I need a small bracket that stands beside a robot's left eye and will hold one edge of a light face. On this side the face gets tied on with 4 mm cord.

Datum is the mouth of an M3 thread, 7 mm deep, in a vertical face that looks outward. That face reaches 8 mm forward and back of the thread, 8 mm up and 13.5 mm down. The eyeball is a 38 mm sphere that turns; its centre lies 15 mm inboard of the datum and 35.5 mm above it. Don't touch it. The cord passes sideways, 10 mm in front of the datum and 30 mm above.

The face puts 25 g on the bracket, but people will knock it: take 5 N in any direction at its outermost edge. Indoor use, five a year.

The cord needs a smooth eye beside a moving ball, on a single screw. Five a year pay for no mould, and a ring on a leaning leg would take several set-ups to mill, so it is printed in nylon powder, PA12.

The foot is 12 × 17 × 4 mm with a 3.4 mm hole. From it a leg, 9 mm deep and about 4 thick, leans outward by 6 mm. The ring starts 5.5 mm out from the screw face, which leaves over 1.5 mm to the eyeball. It is 30 mm outside, 21 inside and 5 thick, with its rims rounded 1 mm for the cord. The leg joins it low at the rear and fills most of that quarter of the opening; the front half, where the cord runs, stays open.

A 5 N pull outward at the ring's top bends the foot at the screw: 5 × 44.5 / 23 mm³ = 10 MPa, which PA12 bears easily. One screw holds by friction only, so a harder knock fore or aft can turn the bracket.

CAD program (CadQuery, mm):

```python
"""Left face bracket. x points outward, y back and z up; the datum, the thread's mouth, lies at x = 49, y = 0, z = -35.5."""

import cadquery as cq

METRIC = {3: {"clear": 3.4}}
TRAY_TOP = -31
TRAY_T = 9
TRAY_X = 49
BRACKET_T = 4


def at_x(x):
    return cq.Workplane("YZ").workplane(offset=x)


def at_y(y):
    """Sketch in x and z; it is extruded toward the front."""
    return cq.Workplane("XZ").workplane(offset=-y)


def face_bracket_leg(side):
    t = BRACKET_T
    foot = cq.Workplane(origin=(side * (TRAY_X + t / 2), 0, TRAY_TOP - TRAY_T)).box(
        t, 12, TRAY_T + 8, centered=(True, True, False)
    )
    leg = (
        at_y(6)
        .polyline([
            (side * TRAY_X, TRAY_TOP + 5),
            (side * (TRAY_X + t), TRAY_TOP + 3),
            (side * (TRAY_X + t + 6), -6),
            (side * (TRAY_X + 6), -6),
        ])
        .close()
        .extrude(9)
    )
    screw = (
        at_x(side * TRAY_X)
        .center(0, TRAY_TOP - TRAY_T / 2)
        .circle(METRIC[3]["clear"] / 2)
        .extrude(side * t)
    )
    return foot.union(leg).cut(screw)


bracket = (
    at_x(TRAY_X + 5.5)
    .center(-5, -6)
    .circle(15)
    .circle(10.5)
    .extrude(5)
    .edges("%CIRCLE")
    .fillet(1)
    .union(face_bracket_leg(1))
)

result = bracket
```
